- Job: holds a laser mirror's round cell and tilts with it by ±2° in two directions.
- Datum: the centre of a 10 mm pivot ball. A fixed carrier stands 6 mm behind the plate, and the ball's centre is midway in that gap.
- Two screws with ball tips push on the rear face, one 72 mm to the near side of the datum, the other 82 mm above it. They bear on hardened seats, 7 in diameter and 3.5 thick, which must be replaceable.
- Two pull springs, 7 mm in diameter, run to the carrier 30 mm to the near side and 46 mm above. They hook on 2.5 mm cross pins, 27 mm apart; the carrier's pins are 16 mm deep in it.
- Cell: 45.97 in diameter, 10 long, 50 to the near side and 51 up. It must come out for cleaning.
- Rods of 20 mm pass at 104 to the near side, at 31 to the far side, and at 2 to the far side and 106 up.
- 400 a year.

The ball, the two screw points and the cell set the outline: 99 x 96 mm, milled from 6061 and anodised. It clears the near rod by 3 mm and the upper rod by 8.

A thickness of 10 mm matches the cell. It also puts the spring pins in mid-thickness: 27 less the 16 in the carrier and the 6 mm gap leaves 5. The springs pass through 8.5 mm holes, and the pins go in from the plate's edges.

The ball sits in a 90° cone, 4.1 mm deep, cut straight into the plate. The screw tips get pockets for their hardened seats, each with a 2.5 mm hole behind it to push the seat out.

The cell goes into a 46 mm bore with 0.03 mm of play. A slit through the 14 mm of metal above the bore and one M4 screw across it clamp the cell, so it comes out without touching the tilt setting.

The part in FreeCAD (millimetres):

```python
"""Tilt plate.

x runs to the far side, y from the plate's front face to the rear, z up.
The datum, the centre of the pivot ball, lies at (104, 13, 30).
"""

import math
import FreeCAD as App
import Part
from FreeCAD import Vector

X, Y, Z = Vector(1, 0, 0), Vector(0, 1, 0), Vector(0, 0, 1)
PITCH = {2: 0.4, 2.5: 0.45, 3: 0.5, 4: 0.7, 5: 0.8, 6: 1, 8: 1.25, 10: 1.5}
CORE = {2: 1.6, 2.5: 2.05, 3: 2.5, 4: 3.3, 5: 4.2, 8: 6.8, 10: 8.5}
CLEAR = {2: 2.4, 2.5: 2.9, 3: 3.4, 4: 4.5, 5: 5.5}
COUNTERBORE = {2.5: 5, 3: 6, 4: 8, 5: 9.5}
LEAD_IN = 0.5
GLUE_GAP = 0.1
PAD_D = 7
PAD_T = 3.5
BEAM_X = 54
BEAM_Z = 81
SLIT = 1
TILT_X0, TILT_X1, TILT_Z0, TILT_TOP, TILT_T, TILT_R, TILT_GAP = 13, 112, 22, 118, 10, 30, 6
PIVOT, YAW_ARM, PITCH_ARM, PIVOT_BALL = (104, 30), 72, 82, 10
YAW_AT, PITCH_AT = (PIVOT[0] - YAW_ARM, PIVOT[1]), (PIVOT[0], PIVOT[1] + PITCH_ARM)
SMALL_HOLE = 2.5
PIVOT_CONE, PIVOT_PILOT = PIVOT_BALL / math.sqrt(2) - TILT_GAP / 2, (3.3, 5)
TILT_SPRINGS = [(74, PIVOT[1], -Z), (PIVOT[0], 76, X)]  # x, z, and the side that their pins come from
TILT_SPRING_HOLE = 8.5
PIN_D, PIN_L = 2.5, 16  # ISO 8752
CELL_PINCH, CELL_PINCH_L = (TILT_X0, 108.5, -X, BEAM_X - TILT_X0, 31.5), 16  # set low, so that it leaves no feather edge
CELL_D = 46


def drill(point, out, d, depth):
    """A bore from a point on the surface, against out."""
    return Part.makeCylinder(d / 2, depth, point, -out)


def countersink(point, out, d):
    return Part.makeCone(d / 2, 0, d / 2, point, -out)


def lead_in(point, out, d):
    return Part.makeCone(d / 2 + LEAD_IN, d / 2, LEAD_IN, point, -out)


def tap(point, out, m, reach):
    """A blind thread for a screw that reaches so far in."""
    depth = math.ceil(reach + 1.6 * PITCH[m])
    return [drill(point, out, m, depth), drill(point, out, CORE[m], depth + 2 * PITCH[m])]


def counterbore(point, out, m, depth, sink):
    return [drill(point, out, CLEAR[m], depth), drill(point, out, COUNTERBORE[m], sink)]


def seat(x, z, d, thickness):
    """A bore along y through a plate, with a lead-in at each end."""
    front, rear = Vector(x, 0, z), Vector(x, thickness, z)
    return [drill(front, -Y, d, thickness), lead_in(front, -Y, d), lead_in(rear, Y, d)]


def pinch_hole(m, pinch, thickness, length):
    x, z, out, to_slit, sink = pinch
    point = Vector(x, thickness / 2, z)
    return counterbore(point, out, m, to_slit, sink) + tap(point, out, m, sink + length)


def tilt_spring_holes(thickness, pin_y, far, bottom):
    """Ways for the two springs of a resonator mount, and the cross holes for their pins."""
    holes = []
    for x, z, side in TILT_SPRINGS:
        holes.append(drill(Vector(x, 0, z), -Y, TILT_SPRING_HOLE, thickness))
        reach = far - x if side == X else z - bottom
        holes.append(drill(Vector(x, pin_y, z) + side * reach, side, PIN_D, reach + PIN_L / 2))
    return holes


plate = Part.makeBox(TILT_X1 - TILT_X0, TILT_T, TILT_TOP - TILT_Z0, Vector(TILT_X0, 0, TILT_Z0))
large_corner = Vector(TILT_X0, TILT_T / 2, TILT_TOP)
small_corners = [
    Vector(TILT_X0, TILT_T / 2, TILT_Z0),
    Vector(TILT_X1, TILT_T / 2, TILT_Z0),
    Vector(TILT_X1, TILT_T / 2, TILT_TOP),
]
plate = plate.makeFillet(
    3, [e for e in plate.Edges if any((e.CenterOfMass - corner).Length < 1e-4 for corner in small_corners)]
)
plate = plate.makeFillet(TILT_R, [e for e in plate.Edges if (e.CenterOfMass - large_corner).Length < 1e-4])

cuts = seat(BEAM_X, BEAM_Z, CELL_D, TILT_T)
# a saw cut from the centre of the bore outward
cuts.append(Part.makeBox(SLIT, TILT_T, TILT_TOP - BEAM_Z, Vector(BEAM_X - SLIT / 2, 0, BEAM_Z)))
cuts += pinch_hole(4, CELL_PINCH, TILT_T, CELL_PINCH_L)

pivot = Vector(PIVOT[0], TILT_T, PIVOT[1])
cuts += [drill(pivot, Y, *PIVOT_PILOT), countersink(pivot, Y, 2 * PIVOT_CONE)]

for x, z in (YAW_AT, PITCH_AT):
    point = Vector(x, TILT_T, z)
    cuts.append(drill(point, Y, PAD_D + GLUE_GAP, PAD_T))
    cuts.append(drill(point, Y, SMALL_HOLE, TILT_T))  # to push the seat out

cuts += tilt_spring_holes(TILT_T, TILT_T / 2, TILT_X1, TILT_Z0)

for tool in cuts:
    plate = plate.cut(tool)

result = plate.removeSplitter()
Part.show(result)
```
